Design the floor and ends of a cargo carrier's hull, 200 a year, which scrape over stones and mud. From the middle of the underside, with y forward and z up, they join side plates 654 mm apart whose edges run flat to y ±554, climb at 45° to a knee at y ±694, z 140, and stand upright to a deck frame at z 206. Measured down the slope from the knee, each slope takes M6 bolts at 24, x ±15 and ±205, and at 161, x ±15 and ±235, and, at 23, x ±300, M12 tow eyes screwed into plates behind and pulling 1,450 N; the front end takes 16 mm fittings at x ±30 and −240, z 167, and the floor 6 mm studs at (−201,±75), (259,±75), (±140,−455), (±190,−388), (±258,−290), (±148,300), (±148,380), (±277,−170), (±277,160) and (±277,330), and 12.5 mm drain nuts at (−45,−530), (45,530), (262,0) and (250,±440).

Floor, slopes and ends have to keep water out and slide over stones, so I make them from one sheet. Four folds replace four welded seams just where the hull would scrape, and only the two long edges are left to weld to the side plates. The sheet is 3 mm S235, which welds easily and can be mended in the field. It is laser-cut flat, about 1.63 m long, with every hole in it, and then folded to an inside radius of 3 mm.

The holes nearest to a fold are those of the tow eyes, whose edges lie 16 mm from the knee, so folding doesn't pull them out of round. A 3 mm sheet can't hold an M12 thread, so the eyes pass through 13.5 mm holes into the plates behind. The M6 bolts get 6.6 mm, the front fittings 16.5 to allow for the coating, and the drain nuts 12.6, which centres their pilots for welding.

CAD program (FreeCAD, mm):

```python
"""Tub. Belly, slopes and end faces in one sheet; the origin is the middle of its underside."""

import FreeCAD as App
import Part
from FreeCAD import Vector
from math import cos, radians, sin, tan

SIDES = (1, -1)
CLEAR = {3: 3.4, 4: 4.5, 5: 5.5, 6: 6.6, 8: 9, 10: 11, 12: 13.5}  # ISO 273, medium
HULL_W, HULL_L = 660, 1388
HULL_T = 3
BELLY_Z = 240
KNEE_Z = 380
SLOPE = 45
FRAME_Z = 446  # underside of the deck frame
WALL_X, END_Y = HULL_W / 2, HULL_L / 2
INNER_X = WALL_X - HULL_T
BELLY_Y = END_Y - (KNEE_Z - BELLY_Z) / tan(radians(SLOPE))
WELD_NUT_HOLE = 12.6
STUD_D = 6  # self-clinching studs in the belly
LOW_WAY = (277, 282)
SLOPE_BOLTS = [(15, -24), (205, -24), (15, -161), (235, -161)]  # from the middle of the knee: across, up the slope
TOW_EYE = (300, -23)
TOW_THREAD = 12
HOLDERS = [(s * LOW_WAY[0], y) for s in SIDES for y in (-170, 160, 330)]  # for the signal cables
DRAINS = [(-45, -530), (45, 530), (262, 0), (250, -440), (250, 440)]  # one in each of the five bays into which two bulkheads and two cross members, welded in later, part the floor
PACK_X = 48
TRAY_LAND = 5
CASE_FROM = -230
CASE_TO = 192
TRAY_X, TRAY_L = (CASE_FROM + CASE_TO) / 2, CASE_TO - CASE_FROM + 2 * TRAY_LAND
EAR_Y = 75
EAR_HOLE = 14
EARS = [(TRAY_X + sx * (TRAY_L / 2 + EAR_HOLE), sy * EAR_Y) for sx in SIDES for sy in SIDES]
PACK_STUDS = [(PACK_X + x, y) for x, y in EARS]
POWER_STUDS = [(s * x, y) for s in SIDES for x, y in ((190, -388), (258, -290))]
CHOPPER_AT = (0, -455)
CHOPPER_EARS = 140
CHOPPER_STUDS = [(CHOPPER_AT[0] + s * CHOPPER_EARS, CHOPPER_AT[1]) for s in SIDES]
BOX_Y = 340
BUFFERS = [(sx * 148, sy * 40) for sx in SIDES for sy in SIDES]
BUFFER_STUDS = [(x, BOX_Y + y) for x, y in BUFFERS]
CAMERA_X = 30
CAMERA_Z = 407
CAMERA_D = 16
RELEASE_X = -240
PANEL_PLAY = 0.5  # of a fitting in its coated hole


def trough(depth, radius):
    """The solid within the hull's outline, set in by depth, with its bends rounded."""
    inset = depth * tan(radians(SLOPE / 2))
    top = FRAME_Z - BELLY_Z
    half = [(BELLY_Y - inset, depth), (END_Y - depth, KNEE_Z - BELLY_Z + inset), (END_Y - depth, top)]
    points = [Vector(-INNER_X, y, z) for y, z in [(-y, z) for y, z in half[::-1]] + half]
    solid = Part.Face(Part.makePolygon(points + points[:1])).extrude(Vector(2 * INNER_X, 0, 0))
    bends = [e for e in solid.Edges if e.BoundBox.XLength > INNER_X and e.CenterOfMass.z < top - 1]
    return solid.makeFillet(radius, bends)


def hole(diameter, at, into):
    """A cutter through the sheet, from a point on its outside; it stands out on both sides."""
    return Part.makeCylinder(diameter / 2, 3 * HULL_T, at - into * HULL_T, into)


# the inside radius of the bends is one thickness
tub = trough(0, 2 * HULL_T).cut(trough(HULL_T, HULL_T))

holes = []
for s in SIDES:
    knee = Vector(0, s * END_Y, KNEE_Z - BELLY_Z)
    up = Vector(0, s * cos(radians(SLOPE)), sin(radians(SLOPE)))
    into = Vector(0, -s * sin(radians(SLOPE)), cos(radians(SLOPE)))  # points into the hull
    for side in SIDES:
        for x, y in SLOPE_BOLTS:
            holes.append(hole(CLEAR[6], knee + Vector(side * x, 0, 0) + up * y, into))
        holes.append(hole(CLEAR[TOW_THREAD], knee + Vector(side * TOW_EYE[0], 0, 0) + up * TOW_EYE[1], into))
for x, y in DRAINS:
    holes.append(hole(WELD_NUT_HOLE, Vector(x, y, 0), Vector(0, 0, 1)))
for x, y in PACK_STUDS + CHOPPER_STUDS + POWER_STUDS + BUFFER_STUDS + HOLDERS:
    holes.append(hole(STUD_D, Vector(x, y, 0), Vector(0, 0, 1)))
for x in (CAMERA_X, -CAMERA_X, RELEASE_X):
    holes.append(hole(CAMERA_D + PANEL_PLAY, Vector(x, END_Y, CAMERA_Z - BELLY_Z), Vector(0, -1, 0)))

result = tub.cut(holes)
Part.show(result)
```
